Each of four equal circuits in a 12 V converter smooths its current with a choke. This part is the magnetic core that the wire is wound on.
- Current 25 A steady, switched at 150 kHz; supply 18 to 35 V, output 12 V.
- Ripple at most 7.5 A from peak to peak, at full current.
- Winding: nine turns of three enamelled 1.8 mm wires in hand, pulled tight. Copper may fill up to 0.5 of the opening.
- The chokes stand in a row at 42 mm pitch, axis along the row, between low parts 34 mm apart across the row. The mounting wall is 46 mm from the board. These limits hold for the wound choke, which is about 4 mm larger across and 5 longer than the core.
- Buried in soft resin, at up to about 100 °C.
- 24,000 a year.

A ferrite core would need a gap to carry 25 A of steady current. Pressed iron-silicon-aluminium powder has its gap spread through the material, and a ring keeps the field inside.

The ring is 27 mm outside, 14.7 inside and 18 long. Its section is 6.15 x 18 = 111 mm² and its mean path 65 mm. With a 60 µ powder, nine turns give about 10 µH without load and an estimated 7.7 µH at full current. The worst ripple, at 35 V, is then 12 x 0.657 / (7.7 µH x 150 kHz) = 6.8 A.

The bore passes 27 wires. Their 69 mm² of copper fill 0.4 of its 170 mm², which leaves room for the winder.

All edges are rounded to 1 mm, since tight wire would cut its enamel on a sharp one. The ring has no undercut, so it presses straight along its axis. An epoxy coat insulates it.

CAD program (CadQuery, mm):

```python
"""Choke core."""

import cadquery as cq

CORE_OD, CORE_ID, CORE_L, CORE_R = 27, 14.7, 18, 1
outer = CORE_OD
inner = CORE_ID
length = CORE_L
radius = CORE_R

result = (
    cq.Workplane("XZ", origin=(0, length / 2, 0))
    .circle(outer / 2)
    .circle(inner / 2)
    .extrude(length)
    .faces("|Y")
    .edges()
    .fillet(radius)
)
```
